Design the shaft that carries and drives the cam of an indexing unit. It can be driven from either end. All positions are in mm from the cam's centre and apply to both sides.

- Cam: bore 75, length 150, key 20 × 12 × 110, clamped by M75 × 2 nuts 13 thick on 1.5 tab washers with 7.5 wide tabs that reach in to 34 from the shaft's axis.
- Taper roller bearings: bore 65, width 34, inboard faces at 146. They slide on from the ends.
- Lip seals for 65 shafts, between 240 and 250.
- Couplings: 60 diameter from 255 to 345, keys 18 × 11, seat 7 deep.
- Loads: 10.8 kN radial at 300 on one end; 280 N m of drive torque; cam thrust 7.4 kN either way.
- Up to 50 rpm, oil inside.
- Yearly need: 120.

Everything slides on from the ends, so the diameters fall outward from the cam: 75 mm thread, 72 mm shoulder, 65 mm bearing seat, 60 mm coupling end. The seal track is 64.85 mm, and the bearing passes over it without scoring it. A 5 mm cone then opens the seal's lip.

The side load decides the strength. Taken to the bearing seat's inner edge, bending is 10,800 × (300 − 146) / 26,960 = 62 MPa. Torsion in the 60 mm end is 280,000 / 42,400 = 6.6 MPa before the keyway's effect. Toughened 42CrMo4 carries both with a wide margin for the sharp steps.

I turn it between centres, mill the keyways and grind the seats. Reliefs of 72 mm separate the cam seat from the threads. One end has a closed key seat and the other an open keyway. Slots 8 mm wide hold the washers' tabs.

CAD program (CadQuery, mm):

```python
"""Input shaft."""

import cadquery as cq

TIGHT = 0.02
GAP = 0.5
EDGE = 1
LEAD_IN = 2
CAM_BORE = 75
END_D, JOURNAL_D = 60, 65  # keyed shaft 60
END_L, JOURNAL_Y, SHOULDER_D, SHOULDER_Y, THREAD_Y, CAM_SEAT_Y = 90, 255, 72, 146, 95, 67
TRACK_D, TRACK_Y = 64.85, 182  # h11 for the seal, so that the bearing slides over it without scoring
SHAFT_Y = JOURNAL_Y + END_L
DRIVE_KEY, DRIVE_KEY_DEPTH, KEYWAY_Y = (80, 18, 11), 7, JOURNAL_Y + 4  # DIN 6885 A
CAM_KEY = (110, 20, 12)
CAM_KEY_DEPTH = 7.5
TAB_W, TAB_R = 8, 34
CAM_SEAT_D, RELIEF_D, RELIEF_Y = CAM_BORE - 0.02, 72, 72
TAPER_W = 34
CUP_Y = SHOULDER_Y + TAPER_W
KEYWAYS = {  # from, to, width, floor from the axis
    "open keyway": (KEYWAY_Y, SHAFT_Y + DRIVE_KEY[1] / 2, DRIVE_KEY[1], END_D / 2 - DRIVE_KEY_DEPTH),
    "drive key seat": (-KEYWAY_Y - DRIVE_KEY[0], -KEYWAY_Y, DRIVE_KEY[1], END_D / 2 - DRIVE_KEY_DEPTH),
    "cam key seat": (-CAM_KEY[0] / 2, CAM_KEY[0] / 2, CAM_KEY[1], CAM_BORE / 2 - CAM_KEY_DEPTH),
    "near tab slot": (CAM_SEAT_Y + EDGE, SHOULDER_Y + TAB_W, TAB_W, TAB_R - GAP),
    "far tab slot": (-SHOULDER_Y - TAB_W, -CAM_SEAT_Y - EDGE, TAB_W, TAB_R - GAP),
}
INPUT_LEAD = (61, 5)
SHAFT_STEPS = [(END_D - 2 * EDGE, SHAFT_Y), (END_D, SHAFT_Y - EDGE), (END_D, JOURNAL_Y),
               (INPUT_LEAD[0], JOURNAL_Y), (TRACK_D, JOURNAL_Y - INPUT_LEAD[1]),
               (TRACK_D, TRACK_Y), (JOURNAL_D + TIGHT, CUP_Y), (JOURNAL_D + TIGHT, SHOULDER_Y), (SHOULDER_D, SHOULDER_Y),
               (SHOULDER_D, THREAD_Y), (CAM_BORE, THREAD_Y - LEAD_IN), (CAM_BORE, RELIEF_Y)]

half = [(0, SHAFT_Y), *SHAFT_STEPS, (RELIEF_D, RELIEF_Y), (RELIEF_D, CAM_SEAT_Y), (CAM_SEAT_D, CAM_SEAT_Y)]
outline = half + [(d, -z) for d, z in half[::-1]]
shaft = (
    cq.Workplane("XZ")
    .polyline([(d / 2, z) for d, z in outline])
    .close()
    .revolve(360, (0, 0, 0), (0, 1, 0))
)
for start, end, width, floor in KEYWAYS.values():
    keyway = (
        cq.Workplane("YZ", origin=(floor, 0, (start + end) / 2))
        .slot2D(end - start, width, 90)
        .extrude(CAM_KEY[2])
    )
    shaft = shaft.cut(keyway)

result = shaft
```
